The metal thumb of a prosthetic hand ends in a stub 5.5 mm square and 15 mm long, which stands out of a shoulder 10 mm thick. It needs a soft, grippy end that passes a pinch of 90 N sideways to the stub without turning on it, and that fits in a silicone glove finger about 11.8 mm wide inside. Expect 500 a year.

A pinch squeezes the cap between the object and one flat of the stub. Over 5.5 × 15 mm, 90 N is about 1.1 MPa, which solid NBR carries while still giving a little.

The outside is a plain cylinder, 10.5 mm across and 20 mm long. It slips into the glove and roughly continues the 10 mm shoulder. Its end is rounded to 3 mm, so it doesn't cut into the silicone.

The socket is square like the stub, so the cap can't turn. At 5.55 mm it leaves a thin film for glue. Rubber is 2.5 mm thick over the flats and 1.3 mm at the corners. The socket is 15.3 mm deep, which leaves 4.7 mm of rubber over the tip, where objects are met end-on. The cap is pressed in a simple mould round a square core.

CAD program (CadQuery, mm):

```python
"""Thumb cap."""

import cadquery as cq

TIP_D, TIP_LENGTH, STUB = 10.5, 20, (5.5, 15)
TIP_ROUND = 3


def tip_body():
    return (
        cq.Workplane("XY")
        .circle(TIP_D / 2)
        .extrude(TIP_LENGTH)
        .faces(">Z")
        .edges()
        .fillet(TIP_ROUND)
    )


def tip_socket():
    return cq.Workplane("XY").rect(STUB[0] + 0.05, STUB[0] + 0.05).extrude(STUB[1] + 0.3)


cap = tip_body().cut(tip_socket())

result = cap
```
